A drone motor's rotor has six air openings in its flat top, through which rain could fall on the winding. We need one part that covers them and draws cooling air out through them as the rotor turns.

Heights are from the rotor's flat top, which is 160 mm across.

1. The openings lie between 42 and 74 mm radius.
2. A central boss, 76 mm in diameter, passes through. The propeller's hub sits at +21 mm. Its two blade pins, at 66 mm radius, reach down to +14.5 mm, and carry nuts 16 mm across flats under the hub.
3. Three M3 threads are provided at 48 mm radius, 120 degrees apart.
4. It turns at about 1,500 rpm, and at most 2,200.
5. Half the motors turn clockwise and half anticlockwise, and half hang upside down. We want to stock a single part.
6. Rain, sun, dust and motor heat are to be expected.
7. Yearly quantity: 1,800.

A thin roof with vanes under it covers the openings and works as a centrifugal fan. Injection moulding in PA6-GF30 makes roof, vanes and screw posts in one shot, and the material tolerates a warm motor. 1,800 a year justifies the tool.

The vanes are straight and radial, so they pump equally in both directions of rotation. There are 18, each 10.5 mm high, from 56 to 84 mm radius. The roof is 2.5 mm thick and 172 mm across, so it overhangs the rotor by 6 mm and water leaves clear of it. The total height is 13 mm, which leaves 1.5 mm below the blade pins. A screw head on top reaches 16 mm; it lies inside the pins' nuts, which begin at 57 mm radius, and still passes below the hub at 21 mm.

Three posts as tall as the vanes take the screws' clamping force down to the rotor, so the roof is not bent. Vanes and posts have 1 degree of draft, and their roots a 0.6 mm fillet. At 2,200 rpm the rim moves at 20 m/s, which stresses the ring by only about 0.5 MPa.

The part in CadQuery (millimetres):

```python
"""Fan. z = 0 is the roof's underside, 10.5 above the rotor's flat top; the vanes and posts reach down to that top."""

import cadquery as cq

FAN_D = 172
BELL_BOSS_D = 76
FAN_T, VANE_H, VANE_T, VANE_R, VANES, FAN_SCREW_R = 2.5, 10.5, 1.8, (56, 84), 18, 48
FAN_SCREWS = 3

eye = BELL_BOSS_D / 2 + 0.3

roof = (
    cq.Workplane("XZ")
    .polyline([(eye, 0), (FAN_D / 2, 0), (FAN_D / 2 - 0.05, FAN_T), (eye + 0.2, FAN_T)])
    .close()
    .revolve(360, (0, 0, 0), (0, 1, 0))
    .faces(">Z")
    .edges(cq.selectors.RadiusNthSelector(-1))
    .fillet(1)
)

vanes = (
    cq.Workplane("XY")
    .polarArray(sum(VANE_R) / 2, 180 / VANES, 360, VANES)
    .slot2D(VANE_R[1] - VANE_R[0], VANE_T)
    .extrude(-VANE_H, taper=1)
)

posts = (
    cq.Workplane("XY")
    .polarArray(FAN_SCREW_R, 0, 360, FAN_SCREWS)
    .circle(3.6)
    .extrude(-VANE_H, taper=1)
)

bore = cq.Solid.makeCone(1.7, 1.95, VANE_H + FAN_T)
fan_bores = (
    cq.Workplane("XY", origin=(0, 0, -VANE_H))
    .polarArray(FAN_SCREW_R, 0, 360, FAN_SCREWS)
    .eachpoint(lambda loc: bore.moved(loc), True)
)

fan = roof.union(vanes).union(posts)
fan = (
    fan.edges()
    .filter(lambda root: abs(root.Center().z) < 0.01 and eye + 1 < root.Center().Length < FAN_D / 2 - 1)
    .fillet(0.6)
    .cut(fan_bores)
)

result = fan
```
